- A robot's swing stop has a lever that lies to the left or the right, depending on the way the robot has turned. This marker lets a fitter see from outside which side it is on.
- Datum: the lever's vertical pivot. The robot's swing axis is 415 mm away, and the lever points at it when centred. It swings 33° each way.
- Seat: the top of a 16 mm sleeve, 76 mm from the pivot toward the swing axis, held by one M5 screw.
- Room: at this height turning parts of the robot reach out to 305 mm from the swing axis, so stay within 109 mm of the pivot, and end at most 4 mm above the sleeve.
- No load beyond a knock from a hand. Dusty hall.
- 600 a year.

Nothing loads this piece, so it only has to be seen and stay out of the way. A laser-cut blank of 3 mm S235 does that, painted with the lever. The laser leaves its edges sharp, and hands meet them, so the blank is tumbled to break them by 0.3 mm before it is painted.

It measures 42 x 20 mm with 4 mm corners, and has a 5.5 mm hole set off centre. From the screw it reaches 32 mm toward the robot and 10 mm back. The tip is then 108 mm from the pivot and passes the turning parts with just under 2 mm to spare. At the end of the lever's swing it has moved 108 × sin 33° = 59 mm sideways, which is easy to read from a few steps away.

One screw holds it by friction alone. A hard knock can turn it, and a hand sets it straight again; a second screw isn't worth the room on a 16 mm sleeve.

The model, in FreeCAD:

```python
"""Stop flag. The origin is on the screw's axis at the top of the sleeve; the lever's pivot is 76 mm away on +X, and the robot's swing axis lies toward -X."""

import FreeCAD as App
import Part
from FreeCAD import Vector

CLEAR = {3: 3.4, 4: 4.5, 5: 5.5, 6: 6.6, 8: 9, 10: 11, 12: 13.5, 16: 17.5, 20: 22}

EDGE_BREAK = 0.3  # by tumbling, before the paint: hands meet these edges
FLAG_T = 3

plate = Part.makeBox(42, 20, FLAG_T, Vector(-32, -10, 0))
uprights = [e for e in plate.Edges if abs(e.CenterOfMass.z - FLAG_T / 2) < 0.01]
plate = plate.makeFillet(4, uprights)

screw = Part.makeCylinder(CLEAR[5] / 2, FLAG_T + 2, Vector(0, 0, -1))
plate = plate.cut(screw)

levels = [e for e in plate.Edges if abs(e.CenterOfMass.z - FLAG_T / 2) > 1]
result = plate.makeFillet(EDGE_BREAK, levels)  # round both faces, and at the hole

Part.show(result)
```
